A small solar panel, 53 mm across the rover by 30 mm along it and 6 g in mass, is taped to the top of a toy's gear box and needs a flat surface to stick to. Two upright walls, 2 mm thick with inner faces 33 mm apart, support that surface; each ends in a tab 10 mm long and 2 mm high. Crosswise bars stand 17 mm apart, with the tabs 3.5 mm from both of them, and their top edges are level with the tabs' tips. The tape has a pocket for solder joints that takes 9 x 7 mm out of the bonded area. A palm may press on the panel with 20 N. The yearly need is 30,000, and the part is fitted by hand without glue.

The surface must be flush with the bars, and the tabs are 2 mm high, so 2 mm plywood fits without packing. It is a laser-cut rectangle of 17 x 43 mm that fills the space between the bars.

Two slots take the tabs. They are 0.05 mm tight along the 10 mm length and have 0.12 mm of room across the sheet, so cut edges do the gripping and sheet thickness matters little. The ends run 3 mm past the walls, which leaves a closed bridge of wood outside each slot.

After the slots and the pocket, about 620 mm² is left for the tape, ample for a 6 g panel. With 20 N spread over the 33 mm span, the bending moment is 20 × 33/8 = 83 N mm, and 83/11.3 = 7 MPa.

CAD program (CadQuery, mm):

```python
"""Panel tray."""

import cadquery as cq

PLY = 2.0  # bodywork
FIT = 0.05  # between two cut edges: a tenon is tight along its mortise only; proved on each batch of sheet
RELIEF = 0.12  # sheet varies, so a slot is this much wider than the sheet in it
BOX_HALF = 18.5
BOX_INNER = BOX_HALF - PLY
BEARER_X = (-13.5, 5.5)  # rear faces
TRAY_HALF = 21.5
TRAY_TAB = (-8, 2)

x0, x1 = BEARER_X[0] + PLY, BEARER_X[1]
tab_x = (TRAY_TAB[0] + TRAY_TAB[1]) / 2
tab_y = (BOX_INNER + BOX_HALF) / 2

# Mortises: tight along their length, easy across the sheet that enters them.
result = (
    cq.Workplane("XY")
    .moveTo((x0 + x1) / 2, 0)
    .rect(x1 - x0, 2 * TRAY_HALF)
    .extrude(PLY)
    .pushPoints([(tab_x, tab_y), (tab_x, -tab_y)])
    .rect(TRAY_TAB[1] - TRAY_TAB[0] - FIT, BOX_HALF - BOX_INNER + RELIEF)
    .cutThruAll()
)
```
